- Job: ties a nanosatellite's board stack to its outer shell and four corner rails at mid-length.
- Datum: the body's long axis.
- Four M3 rods pass at ±38, ±38 mm. Between two boards, bought spacers leave 10.4 mm of rod length for this part.
- Outside it come 1.52 mm flat sheet, 0.03 mm of coatings and 1.6 mm rails. The section over the rails must be 100 ± 0.1 mm.
- M2 rail screws enter each corner from both sides, 43.5 mm from the axis.
- A flat harness runs along one side, from 43.2 mm outward and from 8 to 33 mm off the side's middle, with two leads on its outer face.
- The board on one side has screw heads 2.5 mm high.
- Load: about 400 N sideways at launch.
- One a year.

The rails set the width: 100 − 2 × (1.6 + 1.52 + 0.03) = 93.7 mm, so the four corners are milled to that in one set-up from 6061 plate. Only the corners need full height. They stand 10.4 mm high as posts, each with a 3.2 mm hole for its rod.

Between the posts the frame shrinks to bars 3 mm wide and 4 mm high. They run from 37 to 40 mm off the axis, which leaves 3.2 mm to the harness, and they sit at one end of the height, 6.4 mm from the board with the screw heads.

Two M2 threads meet in each corner. On one level they would cross, so they lie at 3 and 7.4 mm. If only four of the eight screws took the 400 N, each would see 100 N, about 48 MPa on its 2.07 mm² stress area.

CAD program (OpenSCAD, mm):

```openscad
// Stack support.

$fn = 96;
eps = 0.01;

PITCH = 0.4;  // M2, ISO 261, coarse
CLEAR = 3.2;  // M3, ISO 273
SIDE = 100;
RAIL_T = 1.6;
SKIN = SIDE / 2 - RAIL_T;
SHELL_T = 1.52;
COATS = 0.03;  // what the coatings outside this frame add on each side
SPIGOT = SKIN - SHELL_T - COATS;  // half the frame's width; cut to suit the sheet as measured, so that the rails close at 100 +- 0.1
SPIGOT_R = 2;
POST_IN = 34;
POCKET_R = 4.2;
RAIL_SCREW = 43.5;
RAIL_THREAD = 4;
SUPPORT_H = 10.4;  // the frame's height
SUPPORT_SCREWS = [3, 7.4];  // the heights of the two screws in each corner
SUPPORT_BAR = [37, 40];  // its sides pass inside the harness, and clear of the screw heads on the board at z = SUPPORT_H
SUPPORT_BAR_H = 4;
SUPPORT_R = 8;
ROD_AT = 38;

module rounded(size, r) {
    offset(r = r)
        square([size[0] - 2 * r, size[1] - 2 * r], center = true);
}

// A hole down from z = 0, open at the top.
module hole(d, depth) {
    translate([0, 0, -depth])
        cylinder(d = d, h = depth + eps);
}

// A blind thread, drilled three pitches deeper.
module tapped(d, depth) {
    hole(d, depth);
    hole(d - PITCH, depth + 3 * PITCH);
}

// A corner's two rail screws, at those heights.
module corner(at, near, far) {
    translate([RAIL_SCREW, at, near])
        rotate([-90, 0, 0])
            tapped(2, RAIL_THREAD);
    translate([at, RAIL_SCREW, far])
        rotate([0, 90, 0])
            tapped(2, RAIL_THREAD);
}

module outline() {
    difference() {
        rounded([2 * SPIGOT, 2 * SPIGOT], SPIGOT_R);
        rounded([2 * SUPPORT_BAR[0], 2 * SUPPORT_BAR[0]], SUPPORT_R);
        for (k = [0:3])
            rotate(90 * k)
                translate([SUPPORT_BAR[1] + SPIGOT / 2, 0])
                    rounded([SPIGOT, 2 * POST_IN], POCKET_R);
    }
}

difference() {
    linear_extrude(SUPPORT_H)
        outline();

    // four posts are left standing
    for (size = [[SIDE, 2 * POST_IN], [2 * POST_IN, SIDE]])
        translate([-size[0] / 2, -size[1] / 2, SUPPORT_BAR_H])
            cube([size[0], size[1], SUPPORT_H]);

    for (k = [0:3])
        rotate(90 * k) {
            translate([ROD_AT, ROD_AT, SUPPORT_H])
                hole(CLEAR, SUPPORT_H + eps);
            corner(SPIGOT, SUPPORT_SCREWS[0], SUPPORT_SCREWS[1]);
        }
}
```
